An ellipsometer's head rises 105 mm on a vertical screw that turns in the head and climbs through a fixed bronze nut, Tr12 × 2. Design the screw. The head must not sink when power fails, and there is no brake.

Take the underside of the lower main bearing as zero, upward positive:

- Two 6000 bearings (bore 10) at 0 to 8 and 31 to 39, with a spacer between their inner rings. An M10 × 0.75 lock nut, 5 mm high, clamps them from above.
- Belt pulley, bore 8, from 56 to 76.2; its M3 set screw sits in the lowest 7.5 mm.
- Tail bearing 688 (bore 8) from -259 to -254, free to float in its housing.
- The nut works between -152 and -17.

The belt cover's roof is at 88.5. The load is up to 1500 N, pressing down from the lower bearing onto the screw, at 3 mm/s. Quantity: 30 a year.

Without a brake, the thread itself must hold the head. Tr12 × 2 has a lead angle of atan(2 / (π × 11)) = 3.3°, below the friction angle of 5.7° at a coefficient of 0.1.

The thread is rolled on ground 304 stainless rod, since a bar this slender would bend away from a threading tool. Rolling raises the crests, so the rod is first ground to about 11 mm, the pitch diameter, where the thread comes; the last 12 mm under the shoulder stay plain at 12 mm. The ends are then turned in soft jaws. The screw is 337 mm long.

A shoulder from 12 to 10 mm takes the load from the lower bearing. At the 9.4 mm thread root the stress is 1500 / 69 = 22 N/mm². Above the shoulder nothing is wider than the main journal, so bearings, nut and pulley all go on from the top.

The main journal is 10.01 mm and the tail 8.005 mm, for a tight fit in the inner rings. An 8.8 mm relief starts 1 mm below the upper bearing's top, so the lock nut meets the ring before its thread ends. The pulley's seat is 7.98 mm, with a flat 0.5 mm deep for the set screw.

CAD program (FreeCAD, mm):

```python
"""Height lead screw. z = 0 lies 4 mm below the brief's zero, the underside of the lower main bearing. The shoulder carries the head through the bearings."""

import math
import FreeCAD as App
import Part
from FreeCAD import Vector

BEARING = {"688": (8, 16, 5), "6000": (10, 26, 8)}  # bore, outside, width
SLIP = 0.02
JOURNAL_OVER = 0.01
TAIL_OVER = 0.005
LEAD_IN = 0.5

UPRIGHT_L = 250
Z_THREAD = 12
TOP_BLOCK_H = 51
Z_BEARINGS = (4, 35)  # undersides of the two main bearings
Z_LOCK = Z_BEARINGS[1] + BEARING["6000"][2]
Z_LOCK_RELIEF = (8.8, Z_LOCK - 1, Z_LOCK + 0.5)
Z_THREADED, Z_ROOT = (3 - UPRIGHT_L, -8), 9.4  # the thread is rolled from the tail to just under the shoulder
DECK_T = 8
SCREW_TEETH = 40
PULLEY_Z = DECK_T + 1
PULLEY_HUB_L = 7.5
PULLEY_FLANGE = 1.2
PULLEY_FACE = 10.3
SCREW_PULLEY = (SCREW_TEETH, 8, 20)
SHAFT_FLAT = 0.5  # depth of the flats under set screws
Z_FLAT = (TOP_BLOCK_H + PULLEY_Z, TOP_BLOCK_H + PULLEY_Z + PULLEY_HUB_L)


def rod(d, start, end):
    """A cylinder from start to end along z."""
    return Part.makeCylinder(d / 2, end - start, Vector(0, 0, start))


def threaded_length(d, root, start, end):
    """A length of outside thread, chamfered down to its root where the nut starts."""
    way = math.copysign(1, end - start)
    lead = (d - root) / 2
    axis = Vector(0, 0, way)
    tip = Part.makeCone(root / 2, d / 2, lead, Vector(0, 0, start), axis)
    body = Part.makeCylinder(d / 2, abs(end - start) - lead, Vector(0, 0, start + way * lead), axis)
    return tip.fuse(body)


(tail, _, tail_l), lock, seat = BEARING["688"], BEARING["6000"][0], SCREW_PULLEY[1]
neck, neck_low, neck_high = Z_LOCK_RELIEF
bottom = -UPRIGHT_L - tail_l - 1
top = Z_FLAT[1] + PULLEY_FACE + PULLEY_FLANGE + 2

part = rod(tail + TAIL_OVER, bottom, -UPRIGHT_L).multiFuse([
    rod(Z_ROOT, -UPRIGHT_L, Z_THREADED[0]),
    threaded_length(Z_THREAD, Z_ROOT, Z_THREADED[0], Z_BEARINGS[0]),
    rod(lock + JOURNAL_OVER, Z_BEARINGS[0], neck_low),
    rod(neck, neck_low, neck_high),
    threaded_length(lock, neck, TOP_BLOCK_H, neck_high),
    rod(seat - SLIP, TOP_BLOCK_H, top),
]).removeSplitter()

ends = [e for e in part.Edges if min(abs(e.CenterOfMass.z - z) for z in (bottom, top)) < 0.01]
part = part.makeChamfer(LEAD_IN, ends)

flat_x = seat / 2 - SHAFT_FLAT
part = part.cut(Part.makeBox(seat - flat_x, seat, Z_FLAT[1] - Z_FLAT[0], Vector(flat_x, -seat / 2, Z_FLAT[0])))

result = part
Part.show(result)
```
